- The operator turns this by half a turn to change a drilling machine's gear range.
- Datum: the outer face of a fixed boss, 56 in diameter; the axis is level and points out of the machine's left side.
- Shaft: 19.95 in diameter, stands 36 out of the boss and has a 5 mm cross hole 20 from the datum. The knob must turn with it and not rub on the boss.
- Torque: up to about 2 N m, mostly from lifting 6 kg of gears and rod on a 24 mm crank.
- Used a few times an hour by a hand that may be oily, in coolant splash.
- Needed: 40 a year.

2 N m is more than fingertips like, so the knob is a cylinder for the whole hand: 45 mm in diameter and just under 70 long. At its surface the torque is 89 N, shared between thumb and fingers. The surface is smooth. That is easy to wipe, but an oily hand has to squeeze harder: at a friction of about 0.15 with 89 / (2 x 0.15) = 300 N, which is all that many hands can give. The cylinder alone could slip in an oily hand, so the knob has a cross bar: a stainless rod 10 x 100 with rounded ends, bonded into a 10 mm hole right through the knob, 54 from the datum. Pushed on both sides, 36 from the axis, the bar takes only 28 N a side. It is a piece of its own, like the spring pin, so the program draws only its hole.

It is turned from aluminium 6061 bar and anodised, which stands up to coolant without paint that would wear off. Both ends have a 2 mm chamfer for the palm.

A blind 20 mm bore, just under 38 deep, takes the 36 mm of shaft with room at its end and leaves the front closed. The knob starts 0.2 mm off the boss, so it does not rub.

A 5 mm hole right through, in line with the shaft's, takes a spring pin. With a pin 40 long, both ends lie 2.5 mm below the surface and cannot scratch.

CAD program (FreeCAD, mm):

```python
"""Range knob."""

import FreeCAD as App
import Part
from FreeCAD import Vector

KNOB_D = 45
KNOB_L = 70
KNOB_SHAFT_D = 20
KNOB_PIN_D = 5
KNOB_PIN_AT = 20
KNOB_BORE_L = 38
KNOB_BAR_D = 10
KNOB_BAR_AT = 54

start = 0.2
lead = 2


def turned(*profile):
    """A closed profile of (diameter, z), revolved about z."""
    points = [Vector(d / 2, 0, z) for d, z in profile]
    section = Part.Face(Part.makePolygon(points + points[:1]))
    return section.revolve(Vector(0, 0, 0), Vector(0, 0, 1), 360)


# The body, chamfered at both ends
knob = turned(
    (KNOB_D - 2 * lead, start),
    (KNOB_D, start + lead),
    (KNOB_D, KNOB_L - lead),
    (KNOB_D - 2 * lead, KNOB_L),
    (0, KNOB_L),
    (0, start),
)
bore = Part.makeCylinder(KNOB_SHAFT_D / 2, KNOB_BORE_L)

# For a pin, right through
cross_hole = Part.makeCylinder(
    KNOB_PIN_D / 2, KNOB_D + 2, Vector(0, -KNOB_D / 2 - 1, KNOB_PIN_AT), Vector(0, 1, 0)
)

# For the cross bar, right through; the bar is bonded in after anodising
bar_hole = Part.makeCylinder(
    KNOB_BAR_D / 2, KNOB_D + 2, Vector(0, -KNOB_D / 2 - 1, KNOB_BAR_AT), Vector(0, 1, 0)
)

result = knob.cut(bore).cut(cross_hole).cut(bar_hole)
Part.show(result)
```
